The input pinion of a 5:1 planetary gearhead has to grip a plain motor shaft. Positions run toward the motor from the gearhead's flange face.

- Three planets of 27 teeth, module 0.8, turn on a 36 mm circle inside a ring of 72. They are 10 mm wide, from 53.5 to 63.5 mm.
- A ball bearing with 17 mm bore sits from 71.5 to 76.5 mm.
- A lip seal for 20 mm lies from 77.5 to 81.5 mm.
- The motor shaft is 11 mm in diameter, and its tip is at 78 mm. It is pushed in from the rear after the gearhead is closed.
- From 82 to 96 mm the room is 33 mm in diameter. One 4.2 mm tool hole enters at 88 mm, 9 mm beside the axis.
- 4 Nm peak both ways, 3,000 rpm, low backlash.
- 1,500 a year.

The ratio and the ring give 72 / (5 − 1) = 18 teeth. At peak each mesh carries 185 N. I hob the teeth in 16MnCr5 and case-harden them, because the sun meets three planets in every turn relative to the carrier.

Teeth, bearing seat, seal track and hub are one piece, with diameters rising toward the motor. Behind the teeth a 12 mm neck lies 0.4 mm below the root diameter, so a small hob, 25 mm across, runs out clear of the bearing seat.

A key would add play when the torque reverses, so the 28 mm hub clamps. A slit opens one side and a cross slit frees that half of the hub, which lets an M4 screw close it on the shaft. The screw lies in line with the tool hole. I expect more than 10 Nm of grip, to be tested.

The bore is 11.02 mm, ground after hardening so that it runs true to the seats, with a relief at its floor for the wheel. It ends at 77 mm, 1 mm beyond the shaft's tip.

The part in FreeCAD (millimetres):

```python
"""Sun gear. The sun, with journals for its own bearing and the input seal, and a slit hub that clamps on the motor shaft."""

import math
import FreeCAD as App
import Part
from FreeCAD import Vector

LEAD_IN = 0.5
RELIEF, RELIEF_DEPTH = 2, 0.3  # grinding reliefs

ring_z, register_l = 48, 5
adapter_z, adapter_t = 93, 8
module, teeth, width = 0.8, 18, 10
backlash = 0.01  # off each gear's teeth
input_bearing, input_bearing_z = (17, 26, 5), 71.5  # 6803
input_seal = (20, 28, 4)
clamp, clamp_z, clamp_mid = 28, (82, 93.5), 88
clamp_at, slit, cross_slit = 9, 2, 1
clamp_clearance, clamp_thread = 4.5, 4
shaft, shaft_l = 11, 23

teeth_z = ring_z + register_l + 0.5
motor_z = adapter_z + adapter_t
input_stop = input_bearing_z + input_bearing[2]


def polar(r, angle):
    return Vector(r * math.cos(math.radians(angle)), r * math.sin(math.radians(angle)), 0)


def flank(teeth, thickness, r):
    """Half the angle, in degrees, that an involute tooth of 20 degrees spans at radius r."""
    pitch = module * teeth / 2
    base, involute = pitch * math.cos(math.radians(20)), lambda a: math.tan(a) - a
    return math.degrees(thickness / 2 / pitch + involute(math.radians(20)) - involute(math.acos(min(base / r, 1))))


def tooth_form(teeth):
    """Radii and half angles along a flank, from the inside out."""
    pitch = module * teeth / 2
    thickness = math.pi * module / 2 - backlash
    low, high = pitch - 1.25 * module, pitch + module
    start = pitch * math.cos(math.radians(20))
    radii = [low] + [start + (high - start) * (k / 5) ** 1.5 for k in range(6)]
    return [(r, flank(teeth, thickness, r)) for r in radii]


def spline(points):
    curve = Part.BSplineCurve()
    curve.interpolate(points)
    return curve.toShape()


def gear_outline(teeth, z):
    form, step = tooth_form(teeth), 360 / teeth
    (low, foot), (high, tip), edges = form[0], form[-1], []
    for a in (k * step for k in range(teeth)):
        right = [polar(r, a - half) for r, half in form]
        left = [polar(r, a + half) for r, half in reversed(form)]
        edges += [
            Part.LineSegment(right[0], right[1]).toShape(),
            spline(right[1:]),
            Part.Arc(polar(high, a - tip), polar(high, a), polar(high, a + tip)).toShape(),
            spline(left[:-1]),
            Part.LineSegment(left[-2], left[-1]).toShape(),
            Part.Arc(polar(low, a + foot), polar(low, a + step / 2), polar(low, a + step - foot)).toShape(),
        ]
    return Part.Face(Part.Wire(edges)).translated(Vector(0, 0, z))


SUN_NECK = module * (teeth - 2.5) - 0.4
SUN_BORE = shaft + 0.02
SUN_FLOOR = motor_z - shaft_l - 1
CLAMP_SEAT, CLAMP_POCKET, SLIT_Z = -4, 7.5, clamp_z[0]

start = teeth_z + width
neck_end = input_bearing_z - 1
hub_z, top = clamp_z
neck_r = SUN_NECK / 2
bearing_r = (input_bearing[0] + 0.01) / 2
seal_r = input_seal[0] / 2
hub_r = clamp / 2
bore_r = SUN_BORE / 2
mouth_r = (shaft + 1) / 2

# Half a section through the axis, as (r, z)
profile = [
    (0, start),
    (neck_r, start),
    (neck_r, neck_end),
    (bearing_r - LEAD_IN, neck_end),
    (bearing_r, neck_end + LEAD_IN),
    (bearing_r, input_stop - 1),
    (bearing_r - RELIEF_DEPTH, input_stop - 1),
    (bearing_r - RELIEF_DEPTH, input_stop),
    (seal_r - LEAD_IN, input_stop),
    (seal_r, input_stop + LEAD_IN),
    (seal_r, hub_z - 1),
    (seal_r - RELIEF_DEPTH, hub_z - 1),
    (seal_r - RELIEF_DEPTH, hub_z),
    (hub_r - 1, hub_z),
    (hub_r, hub_z + 1),
    (hub_r, top - 1),
    (hub_r - 1, top),
    (mouth_r, top),
    (bore_r, top - (mouth_r - bore_r)),
    # the bore is ground after hardening, true to the journals
    (bore_r, SUN_FLOOR + RELIEF),
    (bore_r + RELIEF_DEPTH, SUN_FLOOR + RELIEF),
    (bore_r + RELIEF_DEPTH, SUN_FLOOR),
    (0, SUN_FLOOR),
]
points = [Vector(r, 0, z) for r, z in profile]
journals = Part.Face(Part.makePolygon(points + points[:1])).revolve(Vector(0, 0, 0), Vector(0, 0, 1), 360)
sun = gear_outline(teeth, teeth_z).extrude(Vector(0, 0, width)).fuse(journals).removeSplitter()

# open seat for the screw's head
r = CLAMP_POCKET / 2
a = Vector(clamp_at, CLAMP_SEAT, clamp_mid + r)
b = Vector(clamp_at, CLAMP_SEAT, clamp_mid - r)
seat = Part.Wire([
    Part.Arc(a, Vector(clamp_at - r, CLAMP_SEAT, clamp_mid), b).toShape(),
    *Part.makePolygon([b, Vector(clamp, CLAMP_SEAT, clamp_mid - r), Vector(clamp, CLAMP_SEAT, clamp_mid + r), a]).Edges,
])
sun = sun.cut(Part.Face(seat).extrude(Vector(0, -clamp / 2, 0)))

# clearance and thread of the clamp screw
UP = Vector(0, 1, 0)
sun = sun.cut(Part.makeCylinder(clamp_clearance / 2, -CLAMP_SEAT, Vector(clamp_at, CLAMP_SEAT, clamp_mid), UP))
sun = sun.cut(Part.makeCylinder(clamp_thread / 2, clamp / 2, Vector(clamp_at, 0, clamp_mid), UP))

# slits
sun = sun.cut(Part.makeBox(clamp, slit, top - SLIT_Z + 1, Vector(0, -slit / 2, SLIT_Z)))
sun = sun.cut(Part.makeBox(clamp, clamp + 2, cross_slit, Vector(0, -clamp / 2 - 1, SLIT_Z)))

result = sun.removeSplitter()
Part.show(result)
```
